A fine tungsten coil is stretched along the axis of a 6 mm metal bore in a vacuum gauge. This part holds its far end and feeds it up to 50 mA.

Datum is the tip of a nickel pin, 1.5 mm thick and 1.6 mm off the axis. The pin's last 0.8 mm is tapered, and its straight side is free for 8 mm behind that. The coil, 0.2 mm across, runs on the axis from 5 to 25 mm ahead of the datum. Its straight end leg, which this part must hold, goes on to 26.5 mm.

Keep 0.5 mm from the bore and from the other electrode, and 1 mm from the side of the coil. The coil pulls with only 1 mN, but fingers and tweezers may touch the part with 0.1 N during assembly. It lives in high vacuum with 100 °C bakes. 2,000 a year.

Nickel 200 wire spot welds to the nickel pin and to tungsten and gives off little gas. One bend makes the part.

The straight leg is 28.75 mm long. It overlaps the pin by 3 mm, 2.2 mm of that on the pin's straight side, and puts the arm at 25.75 mm, the middle of the coil's end leg. Set 1.6 mm off the axis, it clears the coil by 1.1 mm and the bore by 1 mm.

The wire is 0.8 mm thick. A 0.1 N touch at the end moves it 0.1 × 26³ / (3 × 207,000 × 0.020) = 0.14 mm. Half the thickness would move sixteen times as far and hit the wall.

The arm is 2.8 mm long and reaches past the axis, so the tungsten leg crosses its straight part. The bend radius of 1.2 mm is over one wire diameter.

CAD program (CadQuery, mm):

```python
"""Long holder. The origin is the centre of the wire's end on the pin, 3 mm behind the pin's tip."""

import cadquery as cq

FILAMENT_TAIL = 1.5
FILAMENT_SPAN = 20
HOLDER_D = 0.8
HOLDER_BEND = 1.2
HOLDER_ARM = 2.8
SHORT_HOLDER_L = 8
LONG_HOLDER_L = SHORT_HOLDER_L + FILAMENT_SPAN + FILAMENT_TAIL / 2

path = (
    cq.Workplane("XZ")
    .moveTo(0, 0)
    .lineTo(0, LONG_HOLDER_L - HOLDER_BEND)
    .tangentArcPoint((-HOLDER_BEND, LONG_HOLDER_L), relative=False)
    .lineTo(-HOLDER_ARM, LONG_HOLDER_L)
)

wire = cq.Workplane("XY").circle(HOLDER_D / 2).sweep(path)

result = wire
```
